This is the pressure housing of a motorised DN80 butterfly valve for water at 16 bar, -10 to 120 °C. Heights are in mm from the pipe's axis, along the stem.

- Pipe flanges: PN16, 8 x M16 on 160, straddling the stem; 46 face to face. Either pipe must come off alone.
- Rubber seat: wraps an inward tongue of 94 bore and 37 width; its lips reach 102 diameter.
- Stem, fitted from above: 14 diameter at the foot, ending at -65; 18 above the disc.
- Bushes: 16 outside, 15 long, from -62.5; 20 outside, 20 long, from +50; a 22 diameter seal pack from 123 to 149.5.
- Stem retention: 26 mm internal circlip, lower face at 151.9.
- Actuator: ISO 5211 F05 face at 158, four 7 mm holes on 50 at 45° to the pipe, recess 35 x 3; up to 67 Nm.
- 10,000 a year.

The body must hold pressure, two independent flanges and a line of stem bores. Ductile iron, sand cast, suits the lugs and neck at this volume. The mould parts at the middle of the 46 mm width, and the sides have 1 to 2° of draft from there.

Each lug is tapped M16 right through its 38 mm, so each flange can use up to 19 mm of thread. The ring is 13 mm thick, including the tongue: 1.6 x 47 / 13 = 5.8 MPa at 16 bar.

The neck is cast solid and bored from the top. Its bores widen upwards, 16, 20, 20.5, 22 and 26 mm, so each bush passes the bores above its own. The thinnest wall is 3 mm beside the 22 mm bore, which sees 1.6 x 11 / 3 = 5.9 MPa. The foot bore is blind and ends at -66.5, so nothing can leak below. An 11 mm pad, 65 mm across, carries the actuator.

CAD program (FreeCAD, mm):

```python
"""Body."""

import FreeCAD as App
import Part
from FreeCAD import Vector
from math import acos, atan2, cos, degrees, radians, sin, tan

X, Z = Vector(1, 0, 0), Vector(0, 0, 1)
YZ = App.Placement(Vector(), App.Rotation(Vector(1, 1, 1), 120))  # x to y, y to z, z to x


def polar(r, angle):
    return Vector(r * cos(radians(angle)), r * sin(radians(angle)), 0)


def flipped(p):
    return Vector(p.x, -p.y, p.z)


def paired(*points):
    """The points and their mirror images across the x axis."""
    return [*points, *(flipped(p) for p in reversed(points))]


PIPE_Z, TOP_Z = 96, 158
FACE_X, LUG_X, WEB_X = 23, 19, 15  # EN 558 series 20: 46 face to face
RING_R, RAISED_R, LUG_R, LUG_ROOT = 60, 58.5, 12, 14.5
BOLT_R, BOLT_D, LUGS = 80, 16, 8  # EN 1092-2 PN16 DN80: 8 x M16 on 160
LUG_ANGLES = [(k + 0.5) * 360 / LUGS for k in range(LUGS)]
NECK_Y, NECK_R, WEB_Z, TAG_X, TAG_Y, TAG_Z = 14, 6, (82, 87), 17.5, 12.5, (101, 131)
PAD_D, PAD_T, PAD_HOLE, RECESS_D, RECESS_T = 65, 11, 7, 35, 3  # ISO 5211 F05
F05 = [polar(25, a) for a in range(45, 360, 90)]
COLLAR_D, COLLAR_T = 37, 2  # left under the pad where the screw seats are cut
SEAT_R, SEAT_X = 47, 18.5  # tongue that the liner wraps
LIP_R = 51
FOOT_BORE = 16
BORE_END = -66.5
BORE_D = 20
RELIEF_D = 20.5
RELIEF_Z = 72
PACK_D = 22
PACK_Z = (123, 149.5)
PACK_LEAD = 0.6
KEEP_D = 26
KEEP_W = 1.3
KEEP_GROOVES = [(17, PACK_Z[1] + 0.1), (27.2, PACK_Z[1] + 2.4)]  # DIN 471 18 and DIN 472 26: diameter, lower flank


def polygon(points):
    return Part.Face(Part.makePolygon([*points, points[0]]))


def upright(d, z0, z1, at=Vector()):
    """A cylinder along z."""
    return Part.makeCylinder(d / 2, z1 - z0, at + Vector(0, 0, z0))


def drafted(base, top, centres, height):
    """A solid along +x between two outlines; a side with a centre is conical, the others are flat."""
    top = [p + Vector(0, 0, height) for p in top]
    faces = []
    for i, centre in enumerate(centres):
        j = (i + 1) % len(centres)
        if centre is None:
            faces.append(polygon([base[i], base[j], top[j], top[i]]))
        else:
            start, end = base[i] - centre, base[j] - centre
            flank = Part.makeLine(base[i], top[i])
            faces.append(flank.revolve(centre, start.cross(end), degrees(start.getAngle(end))))
    edges = [e for f in faces for e in f.Edges]
    for z in (0, height):
        rim = [e for e in edges if abs(e.CenterOfMass.z - z) < 1e-6]
        faces.append(Part.Face(Part.Wire(Part.sortEdges(rim)[0])))
    return Part.Solid(Part.Shell(faces)).transformed(YZ.toMatrix())


def drafted_polygon(corners, height, draft):
    """Extrudes counterclockwise (y, z) corners along +x, narrowing by the draft."""
    base = [Vector(y, z, 0) for y, z in corners]
    inward = [Z.cross(base[(i + 1) % len(base)] - p).normalize() for i, p in enumerate(base)]
    d = height * tan(radians(draft))
    top = [p + (inward[i - 1] + inward[i]) * (d / (1 + inward[i - 1].dot(inward[i]))) for i, p in enumerate(base)]
    return drafted(base, top, [None] * len(base), height)


def drafted_star(height, draft):
    """The ring with its lugs, from the middle plane to one side."""
    root_r, tip_r = 3, LUG_R - 0.2
    lug_end, lug_start = Vector(BOLT_R + LUG_R, 1.2 - LUG_R, 0), Vector(RING_R - 5, -LUG_ROOT, 0)
    normal = (lug_end - lug_start).cross(Z).normalize()
    reach = normal.dot(lug_start)
    # centres of the fillet at the ring and of the rounded corner at the tip
    root = polar(RING_R + root_r, degrees(atan2(normal.y, normal.x) + acos((reach + root_r) / (RING_R + root_r))))
    tip_x = lug_end.x - tip_r
    tip = Vector(tip_x, (reach - tip_r - normal.x * tip_x) / normal.y, 0)

    def lug(inset):
        return paired(
            root * ((RING_R - inset) / (RING_R + root_r)),
            root - normal * (root_r + inset),
            tip + normal * (tip_r - inset),
            tip + X * (tip_r - inset),
        )

    lug_centres = [root, None, tip, None, flipped(tip), None, flipped(root), Vector()]
    base, top, centres = [], [], []
    for a in LUG_ANGLES:
        turn = App.Rotation(Z, a)
        base += [turn.multVec(p) for p in lug(0)]
        top += [turn.multVec(p) for p in lug(height * tan(radians(draft)))]
        centres += [None if c is None else turn.multVec(c) for c in lug_centres]
    return drafted(base, top, centres, height)


def other_side(shape):
    return shape.rotated(Vector(), Z, 180)


def body_casting():
    star = drafted_star(LUG_X, 1)
    p = star.fuse(other_side(star)).removeSplitter()
    p = p.makeFillet(1, [e for e in p.Edges if abs(e.CenterOfMass.x) > LUG_X - 0.01])

    y, (low, high) = BOLT_R * sin(radians(LUG_ANGLES[0])), WEB_Z
    web = drafted_polygon(
        [(y, -low), (y, low), (NECK_Y - 1, high), (1 - NECK_Y, high), (-y, low), (-y, -low)], WEB_X + 0.2, 1.5
    )
    raised_t = FACE_X - LUG_X
    raised = Part.makeCone(RAISED_R, RAISED_R - raised_t * tan(radians(2)), raised_t, Vector(LUG_X, 0, 0), X)
    p = p.multiFuse([web, other_side(web), raised, other_side(raised)]).removeSplitter()
    on_web = [e for e in p.Edges if abs(abs(e.CenterOfMass.x) - WEB_X - 0.2) < 0.01]
    p = p.makeFillet(2, [e for e in on_web if abs(e.CenterOfMass.z) < BOLT_R or not isinstance(e.Curve, Part.Line)])

    neck = polygon(paired(
        Vector(WEB_X, NECK_Y - 0.3, -PIPE_Z), Vector(0, NECK_Y, -PIPE_Z), Vector(-WEB_X, NECK_Y - 0.3, -PIPE_Z)
    )).extrude(Vector(0, 0, PIPE_Z + TOP_Z - PAD_T))
    corners = [e for e in neck.Edges if e.Length > PIPE_Z and abs(e.CenterOfMass.x) > WEB_X - 0.01]
    neck = neck.makeFillet(NECK_R, corners)
    p = p.fuse(neck).removeSplitter()

    foot = polygon([
        Vector(0, -20, -PIPE_Z), Vector(-20, -20, 0.5 - PIPE_Z), Vector(0, -20, -PIPE_Z - 5), Vector(20, -20, 0.5 - PIPE_Z)
    ]).extrude(Vector(0, 40, 0))
    p = p.cut(foot)  # draft on the foot

    z0, z1 = TAG_Z
    tag = drafted_polygon([(-TAG_Y, z0), (TAG_Y, z0), (TAG_Y, z1), (-TAG_Y, z1)], TAG_X, 1)
    return p.fuse(tag).removeSplitter()  # pad for the rating plate


p = body_casting()
p = p.fuse(upright(PAD_D, TOP_Z - PAD_T, TOP_Z))
p = p.fuse(upright(COLLAR_D, TOP_Z - PAD_T - COLLAR_T, TOP_Z - PAD_T)).removeSplitter()

cuts = [Part.makeCylinder(SEAT_R, 2 * FACE_X, Vector(-FACE_X, 0, 0), X)]
for x in (-FACE_X, SEAT_X):
    cuts.append(Part.makeCylinder(LIP_R, FACE_X - SEAT_X, Vector(x, 0, 0), X))
for a in LUG_ANGLES:
    bolt = polar(BOLT_R, a)
    cuts.append(Part.makeCylinder(BOLT_D / 2, 2 * FACE_X, Vector(-FACE_X, bolt.x, bolt.y), X))
cuts.append(upright(RECESS_D, TOP_Z - RECESS_T, TOP_Z))
for at in F05:
    cuts.append(upright(PAD_HOLE, TOP_Z - PAD_T, TOP_Z, at))
for d, z0, z1 in (
    (FOOT_BORE, BORE_END, 0),
    (BORE_D, 0, TOP_Z),
    (RELIEF_D, RELIEF_Z, TOP_Z),
    (KEEP_D, PACK_Z[1], TOP_Z),
    (*KEEP_GROOVES[1], KEEP_GROOVES[1][1] + KEEP_W),
):
    cuts.append(upright(d, z0, z1))
packing = polygon([
    Vector(0, 0, PACK_Z[0] - 0.3 * PACK_D),
    Vector(PACK_D / 2, 0, PACK_Z[0]),
    Vector(PACK_D / 2, 0, PACK_Z[1] - PACK_LEAD),
    Vector(PACK_D / 2 + PACK_LEAD, 0, PACK_Z[1]),
    Vector(0, 0, PACK_Z[1]),
])
cuts.append(packing.revolve(Vector(), Z, 360))
for tool in cuts:
    p = p.cut(tool)

result = p.removeSplitter()
Part.show(result)
```
